An air cylinder inside a measuring machine's moving ram carries its weight. The cylinder tube hangs from this part, and a fixed rod passes through it. Heights are from the top of the ram's cap.

- Cap: threaded M24 x 1 right through, 38 mm deep.
- Tube: 20 mm outside, bonded in from below.
- Rod: 4 mm. A loose seal ring, 12 x 2 mm, slides on it under a pressed-in lid, 18 x 2.4 mm. The ring must be free to move 1 mm to each side.
- Air enters above the cap through an M5 fitting, which must face forward once the part is tight. Pressure 0.22 MPa.
- Room: a bracket 14 mm to the left of the axis, a rubber buffer 15.8 mm away at the right rear, and 17 mm of height.
- No rust, no lubricant.
- 200 a year.

Nearly every surface shares the rod's axis, so this is a turned part. C360 brass cuts cleanly, doesn't rust and bonds to the tube.

The threaded shank goes 20 mm into the cap. From below, a socket of 20.1 mm, 14 mm deep, takes the tube. An 8 mm chamber leads up around the rod, 2 mm clear of it all round. Above it, a 14 mm pocket gives the 12 mm seal its 1 mm each way, 0.1 mm deeper than the ring. An 18 mm recess takes the lid.

The head is 27 mm across and 13 mm high, inside the room on every side. Where a thread tightens can't be foreseen, so the part is screwed home in its own cap and marked at the front. Two flats, 25 mm apart, and the M5 port are then milled to that mark. Without this port no air gets in. It lies in the middle of the front flat, 5 mm above the cap, tapped M5 5 mm deep and drilled 4.2 mm to a depth of 10 mm. The chamber's wall lies 8.5 mm behind the flat, and 9.1 mm at the drilling's sides, so the drilling opens into the chamber at its full width. Gland and cap stay together from then on.

The model, in OpenSCAD:

```openscad
// Balance gland. Closes the tube's top, well clear of the rod. Screwed home in its own ram cap, it is scribed at the front; flats and port are cut to that mark, and the two stay a pair.

$fn = 96;
eps = 0.01;

RAM_CAP_T = 20;
BALANCE_D = 20;
GLAND_D = 27;
GLAND_H = 13;
GLAND_THREAD = [24, 1];
GLAND_SOCKET = 14;
SEAL = [12, 2];  // across and thick
SEAL_FLOAT = 1;  // the seal follows the rod so far to each side
GLAND_LID = [18, 2.4];  // across and thick
RELIEF = 2.5;
// depths of the M5 air port, which opens at its full width into the chamber round the rod
GLAND_PORT_TAP = 5;
GLAND_PORT_DRILL = 10;

LID_Z = GLAND_H - GLAND_LID[1];
GLAND_CHAMBER = 8;
SEAL_ROOM = [SEAL[0] + 2 * SEAL_FLOAT, LID_Z - SEAL[1] - 0.1];
GLAND = [
    [BALANCE_D + 0.1, -RAM_CAP_T],
    [GLAND_THREAD[0] - 1.4, -RAM_CAP_T],
    [GLAND_THREAD[0], 0.7 - RAM_CAP_T],
    [GLAND_THREAD[0], -RELIEF],
    [GLAND_THREAD[0] - 1.6, -RELIEF],
    [GLAND_THREAD[0] - 1.6, 0],
    [GLAND_D, 0],
    [GLAND_D, GLAND_H - 0.5],
    [GLAND_D - 1, GLAND_H],
    [GLAND_LID[0], GLAND_H],
    [GLAND_LID[0], LID_Z],
    [SEAL_ROOM[0], LID_Z],
    SEAL_ROOM,
    [GLAND_CHAMBER, SEAL_ROOM[1]],
    [GLAND_CHAMBER, GLAND_SOCKET - RAM_CAP_T],
    [BALANCE_D + 0.1, GLAND_SOCKET - RAM_CAP_T]
];

// A profile of (diameter, z) corners, revolved about Z.
module turned(profile) {
    rotate_extrude()
        polygon([for (p = profile) [p[0] / 2, p[1]]]);
}

// A hole drilled along +z from its mouth, tapped to `depth` and drilled on to `core`.
module bore(d, depth, pitch, core) {
    translate([0, 0, -eps])
        cylinder(d = d, h = depth + eps);
    cylinder(d = d - pitch, h = core);
}

difference() {
    turned(GLAND);

    // front and rear flats
    for (a = [0, 180])
        rotate([0, 0, a])
            translate([-GLAND_D, GLAND_D / 2 - 1, -RAM_CAP_T - 1])
                cube([2 * GLAND_D, GLAND_D, RAM_CAP_T + GLAND_H + 2]);

    // air port, in the front flat
    translate([0, 1 - GLAND_D / 2, 5])
        rotate([-90, 0, 0])
            bore(5, GLAND_PORT_TAP, pitch = 0.8, core = GLAND_PORT_DRILL);
}
```
